Please design the side plate of a mecanum wheel, 152 mm in diameter. A wheel has two, one on each side, and they should be the same piece turned over. One robot has two wheels of this hand; with two robots a year, that makes eight plates.

Datum is the wheel's axis and its mid plane. The hub has faces 21.5 mm each side of the mid plane and a 21.8 mm pilot. On a 47 mm circle it has two M5 bolts opposite each other, and two 6 mm pins opposite each other, 60 degrees clockwise of the bolts seen from outside.

Fifteen rollers, 44 mm long and 18 mm across the middle, turn on M3 bolts. Their middles lie on a 67 mm radius, and their axes slope 45 degrees to the wheel's, the outer end leaning anticlockwise seen from outside. Allow 0.3 mm of play at each end. Thrust along a roller reaches 63 N. The plate must never touch the floor.

Each roller bolt needs a face square to it, at 45 degrees to the plate. Bending a tab from every tooth gives that without separate brackets, so the plate is laser-cut from 1.52 mm 5052-H32, which bends well at a radius of its own thickness. The fifteen tabs are formed one by one, then the plate is painted.

The bend lines run radially, so the wheel's load acts in the plane of the tab. Only roller thrust bends it, most along the shortest line from the foot of the 1.5 mm relief beside the bend to the tooth's sloping back: 63 N with a lever of 11.7 mm about that line, on a root 11.8 mm wide, gives 162 MPa, about 84% of the 193 MPa at which 5052-H32 typically yields. The tabs' ends reach a radius of 73.5 mm, 2.5 mm short of the floor.

Turning the plate over mirrors the pin positions. It therefore has four 6 mm holes, two for each way round, besides the two 5.5 mm bolt holes. Five 3.5 mm holes lie on a 48 mm radius.

The model, in build123d:

```python
"""Right hand wheel plate."""

import math
from build123d import *

SHEET = 1.52
CLEAR = {3: 3.4, 4: 4.5, 5: 5.5}  # clearance holes
AXLE_Z = 76.0
WHEEL_GAP = 43.0
ROLLERS = 15
ROLLER_D = 18.0
ROLLER_L = 44.0
ROLLER_PLAY = 0.3
ROLLER_SLANT = 45.0
ROLLER_R = AXLE_Z - ROLLER_D / 2
TOOTH_TIP, TAB_ROOT, GULLET, TAB_END_R = 72.0, 58.0, 54.0, 4.5
HUB_PILOT = 22.0
HUB_PCD = 47.0
HUB_HOLES = 6
HUB_PIN_D = 6.0
PLATE_HOLE_D, PLATE_HOLE_R = 3.5, 48.0  # under every third tooth
X = Vector(1, 0, 0)
Z = Vector(0, 0, 1)


def sin(degrees):
    return math.sin(math.radians(degrees))


def cos(degrees):
    return math.cos(math.radians(degrees))


def fold(edge, width, angle, t):
    """Bends sheet of thickness t at a radius of t, and gives the plane of the flange.

    edge: x along the bend, y on along the flat, z to the inside of the bend; the metal lies under it."""
    axis = Axis(edge.origin + edge.z_dir * t, edge.x_dir)
    with BuildSketch(Plane(edge.origin - edge.z_dir * t / 2, edge.x_dir, edge.y_dir)) as section:
        Rectangle(width, t)
    revolve(section.sketch, axis, angle)
    normal = edge.z_dir.rotate(Axis((0, 0, 0), edge.x_dir), angle)
    return Plane(axis.position - normal * t, edge.x_dir, normal)


HUB_BOLTS = [(HUB_PCD / 2 * cos(a), HUB_PCD / 2 * sin(a)) for a in range(30, 360, 360 // HUB_HOLES)]
HUB_SCREWS = HUB_BOLTS[1::3]
hand = 1

seat, face = ROLLER_L / 2 + ROLLER_PLAY, WHEEL_GAP / 2
corner = (seat - face * cos(ROLLER_SLANT)) / sin(ROLLER_SLANT)  # where the planes of plate and tab cross
set_back = SHEET * math.tan(math.radians(ROLLER_SLANT / 2))
root = corner - set_back
reach = face * sin(ROLLER_SLANT) - corner * cos(ROLLER_SLANT) - set_back
tooth = [(TOOTH_TIP, root - 4), (TOOTH_TIP, root), (TAB_ROOT, root), (TAB_ROOT, root - 1.5), (GULLET, root - 1.5)]
turns = [360 / ROLLERS * k * hand for k in range(ROLLERS)]
middle, width = (TOOTH_TIP + TAB_ROOT) / 2, TOOTH_TIP - TAB_ROOT
with BuildPart() as plate:
    with BuildSketch(Plane.XY.offset(face)):
        Polygon(*[Vector(x, y * hand).rotate(Axis.Z, turn) for turn in turns for x, y in tooth][::hand], align=None)
        Circle(HUB_PILOT / 2, mode=Mode.SUBTRACT)
        for place in HUB_BOLTS:
            with Locations(place):
                Circle((CLEAR[5] if place in HUB_SCREWS else HUB_PIN_D) / 2, mode=Mode.SUBTRACT)
        with PolarLocations(PLATE_HOLE_R, ROLLERS // 3):
            Circle(PLATE_HOLE_D / 2, mode=Mode.SUBTRACT)
    extrude(amount=SHEET)
    for turn in turns:
        edge = Plane(Vector(middle, root * hand, face).rotate(Axis.Z, turn), (X * -hand).rotate(Axis.Z, turn), -Z)
        eye = (-hand * (ROLLER_R - middle), reach)
        with BuildSketch(fold(edge, width, ROLLER_SLANT, SHEET)):
            Polygon((-width / 2, 0), (width / 2, 0), (eye[0] + TAB_END_R, reach), (eye[0] - TAB_END_R, reach), align=None)
            with Locations(eye):
                Circle(TAB_END_R)
                Circle(3.2 / 2, mode=Mode.SUBTRACT)
        extrude(amount=-SHEET)

result = plate.part
```
